A robot vacuum's nose is raised by this sliding piece, which rises 14 mm through a window and pushes the chassis with 26 N each time, 60 N held and 100 N in a jam. With x from the window's middle, y back from the gearbox front and z up from its feet, the window spans x ±6.4 and y 17.4 to 25.1, its rim is at z 44.2, and the piece must rest 4 mm below it; a polyester pinion (10 teeth, module 0.6, shift 0.35) turns at x 2.3, z 33.6, and a rail 1.6 wide and 2.6 high stands on the rear wall at x -4. Stops at z 18.3 and 41.6 must catch it 0.5 mm beyond its travel, and it must darken 3 mm slotted sensors at y 20.2, z 22.6 and 37.4, open toward it from x -12.9 to -9, 0.3 mm before each end; 300,000 are needed yearly.

Teeth, guide, stops and sensor flag all belong to one sliding piece, so I mould them together in glass-filled nylon, which is stiff and unlike the polyester pinion.

- The head is 12.4 x 7.4 mm, with 0.2 mm of room in the window to the left, right and front, and 0.1 behind. Ramps under its right and front edges lead it back in.
- The groove leaves 0.05 mm on the rail's right and 0.15 on its left. The pinion pushes the rack left, so the close side does the guiding.
- About 1.5 mm of material stands between groove and tooth roots.
- A shoulder reaches 2.2 mm past the window's edge and meets the upper stop. At 100 N it bears 100 / (2.2 x 7.4) = 6.1 MPa on average.
- A flag 1.2 mm thick runs in the 3 mm sensor slots. It is 1.4 mm high, so it covers one beam at each end.
- Below the head the groove is cored deeper than the rail needs. That leaves a 1.6 mm front web and avoids a thick section that would sink.

The part in FreeCAD (millimetres):

```python
"""Rack."""

import FreeCAD as App
import Part
from FreeCAD import Vector
import math

DRAFT = 0.5
SLOPE = math.tan(math.radians(DRAFT))
TOP = 43
WALL = 1.2
WINDOW_W, WINDOW_FRONT, WINDOW_BACK = 12.8, 17.4, 25.1
RIM_H = 1.2
MOUTH = -1  # the gearbox's pocket, in which the rack runs, is drafted from this depth to its rear wall
BAY_TOP = 17.3
PARTITION = 0.8
POCKET_FLOOR = BAY_TOP + PARTITION
RAIL_X = -4
RAIL_W = 1.6
RAIL_H = 2.6
MOTOR_Z = 9.2
PRESSURE, DEDENDUM, ROOT_FILLET = 20, 1.25, 0.3
RACK_ADDENDUM = 0.92
PINION_TEETH, WHEEL_TEETH, WORM_WHEEL_TEETH = 10, 30, 38
WORM_M, FIRST_M, SECOND_M, RACK_M = 0.3, 0.4, 0.5, 0.6
SHIFT = 0.35
WHEEL_THINNING = 0.15
WORM_PITCH_D = 5.6
WORM_WHEEL_R = WORM_M * WORM_WHEEL_TEETH / 2
CLOSER = 0.05
FIRST_CENTRES, SECOND_CENTRES = (m * (PINION_TEETH + WHEEL_TEETH) / 2 - CLOSER for m in (FIRST_M, SECOND_M))
MIDDLE_LEFT, OUTPUT_LEFT = 0.4, 6
WHEEL_AT = (8.7, MOTOR_Z + WORM_PITCH_D / 2 + WORM_WHEEL_R)
MIDDLE_AT = (WHEEL_AT[0] - MIDDLE_LEFT, WHEEL_AT[1] + (FIRST_CENTRES ** 2 - MIDDLE_LEFT ** 2) ** 0.5)
OUTPUT_AT = (MIDDLE_AT[0] - OUTPUT_LEFT, MIDDLE_AT[1] + (SECOND_CENTRES ** 2 - OUTPUT_LEFT ** 2) ** 0.5)
STROKE, RECESS, OVERRUN, RACK_PLAY = 10, 4, 0.5, 0.2
TRAVEL, CROWN = RECESS + STROKE, TOP + RIM_H - RECESS
RACK_FRONT, RACK_BACK = WINDOW_FRONT + RACK_PLAY, WINDOW_BACK - 0.1
RACK_HALF, RACK_LEFT = WINDOW_W / 2 - RACK_PLAY, -8.6
RACK_PITCH_R = RACK_M * PINION_TEETH / 2
RACK_DATUM = OUTPUT_AT[0] - RACK_PITCH_R - SHIFT * RACK_M
POCKET_DRAFT = (RACK_BACK - MOUTH) * SLOPE
RACK_BOTTOM = POCKET_FLOOR + POCKET_DRAFT + OVERRUN
SHOULDER = TOP - WALL - POCKET_DRAFT - TRAVEL - OVERRUN
HEAD_T, HEAD_FILLET, CROWN_CHAMFER = 2, 1, 0.4
HEAD_RAMP = (0.7, 1.1)  # across and high: it leads the head back into the window
RAIL_PLAY, RACK_WEB = (0.15, 0.05), 1.6  # left and right; the teeth push the rack against the rail's right face
GROOVE_X = (RAIL_X - RAIL_W / 2 - RAIL_PLAY[0], RAIL_X + RAIL_W / 2 + RAIL_PLAY[1])
RACK_GAPS = range(-8, 2)  # counted from the gap at the pinion's axis
FLAG_TIP = -11.2
FLAG_T = 1.2
FLAG_Z = (22.3, 23.7)
SENSOR_Y = 20.2


def box_points(u0, u1, v0, v1):
    return [(u0, v0), (u1, v0), (u1, v1), (u0, v1)]


def outline(points, y, inset=0, radius=0):
    """A polygon of counter-clockwise (x, z) points at depth y, with all its corners rounded, then drawn in by inset."""
    corners = []
    for before, at, after in zip(points[-1:] + points[:-1], points, points[1:] + points[:1]):
        n1 = Vector(before[1] - at[1], 0, at[0] - before[0]).normalize()
        n2 = Vector(at[1] - after[1], 0, after[0] - at[0]).normalize()
        corner = Vector(at[0], y, at[1])
        inward = (n1 + n2) * (1 / (1 + n1.dot(n2)))
        if radius:
            centre, r = corner + inward * radius, radius - inset
            corners.append((centre - n1 * r, centre - (n1 + n2).normalize() * r, centre - n2 * r))
        else:
            corners.append((corner + inward * inset,))
    edges = []
    for corner, following in zip(corners, corners[1:] + corners[:1]):
        if radius:
            edges.append(Part.Arc(*corner).toShape())
        edges.append(Part.LineSegment(corner[-1], following[0]).toShape())
    return Part.Wire(edges)


def drafted(points, deep, radius=0):
    """A polygon of (x, z) points drawn out from the rack's back to the front, narrowing by the draft."""
    back = outline(points, RACK_BACK, 0, radius)
    front = outline(points, RACK_BACK - deep, deep * SLOPE, radius)
    return Part.makeLoft([back, front], True, True)


depth, neck = RACK_BACK - RACK_FRONT, CROWN - HEAD_T
root, tip = RACK_DATUM - DEDENDUM * RACK_M, RACK_DATUM + RACK_ADDENDUM * RACK_M
half_gap = lambda x: RACK_M * (math.pi / 2 + WHEEL_THINNING) / 2 + (x - RACK_DATUM) * math.tan(math.radians(PRESSURE))
ramp_in, ramp_up = HEAD_RAMP

# The head that pushes; ramps under its right and front edges lead it back into the window
head = [(-RACK_HALF, neck), (RACK_HALF - ramp_in, neck), (RACK_HALF, neck + ramp_up), (RACK_HALF, CROWN), (-RACK_HALF, CROWN)]
rack = drafted(head, depth)
crown_edges = [e for e in rack.Edges
               if all(v.Z > CROWN - 0.1 for v in e.Vertexes) and e.CenterOfMass.y < RACK_BACK - 0.01]
rack = rack.makeChamfer(CROWN_CHAMFER, crown_edges)
ramp_x = tip + HEAD_FILLET
ramp = Part.makePolygon([
    Vector(ramp_x, RACK_FRONT, neck),
    Vector(ramp_x, RACK_FRONT + ramp_in, neck),
    Vector(ramp_x, RACK_FRONT, neck + ramp_up),
    Vector(ramp_x, RACK_FRONT, neck),
])
rack = rack.cut(Part.Face(ramp).extrude(Vector(RACK_HALF, 0, 0)))

# Bar with the stop shoulder, stem and teeth
for points in (box_points(RACK_LEFT, root, RACK_BOTTOM, SHOULDER), box_points(-RACK_HALF, root, SHOULDER - 1, neck + 0.5)):
    rack = rack.fuse(drafted(points, depth)).removeSplitter()
gaps = [OUTPUT_AT[1] + k * math.pi * RACK_M for k in RACK_GAPS]
flanks = [(x, z + side * half_gap(x)) for z in gaps for x, side in ((tip, -1), (root, -1), (root, 1), (tip, 1))][2:]
under_head = [(tip, neck - HEAD_FILLET), (tip + HEAD_FILLET, neck + 0.1), (tip + HEAD_FILLET, neck + 0.5), (root - 0.3, neck + 0.5)]
toothing = Part.Face(outline([(root - 0.3, flanks[0][1]), *flanks, *under_head], RACK_BACK)).extrude(Vector(0, -depth, 0))
root_edges = [e for e in toothing.Edges
              if abs(e.Length - depth) < 0.001
              and abs(e.CenterOfMass.x - root) < 0.001
              and e.CenterOfMass.z > RACK_BOTTOM]
toothing = toothing.makeFillet(ROOT_FILLET * RACK_M, root_edges)
toothing = toothing.cut(Part.makeBox(RACK_HALF - RACK_LEFT, depth + 2, RACK_BOTTOM + 0.1, Vector(RACK_LEFT, RACK_FRONT - 1, 0)))
rack = rack.fuse(toothing).removeSplitter()

# Groove for the housing's rail, cored deeper under the head, and a core beside it
for top, deep in ((neck, depth - RACK_WEB), (CROWN + 1, RAIL_H + RACK_PLAY)):
    rack = rack.cut(drafted(box_points(*GROOVE_X, RACK_BOTTOM - 1, top), deep))
rack = rack.cut(drafted(box_points(RACK_LEFT + 1.2, -RACK_HALF, RACK_BOTTOM + 1.4, SHOULDER - 2), depth - 2.5, 0.4))

# The flag darkens an interrupter at each end of the travel
flag = Part.makeBox(RACK_LEFT + 0.3 - FLAG_TIP, FLAG_T, FLAG_Z[1] - FLAG_Z[0], Vector(FLAG_TIP, SENSOR_Y - FLAG_T / 2, FLAG_Z[0]))
rack = rack.fuse(flag).removeSplitter()

result = rack
Part.show(result)
```
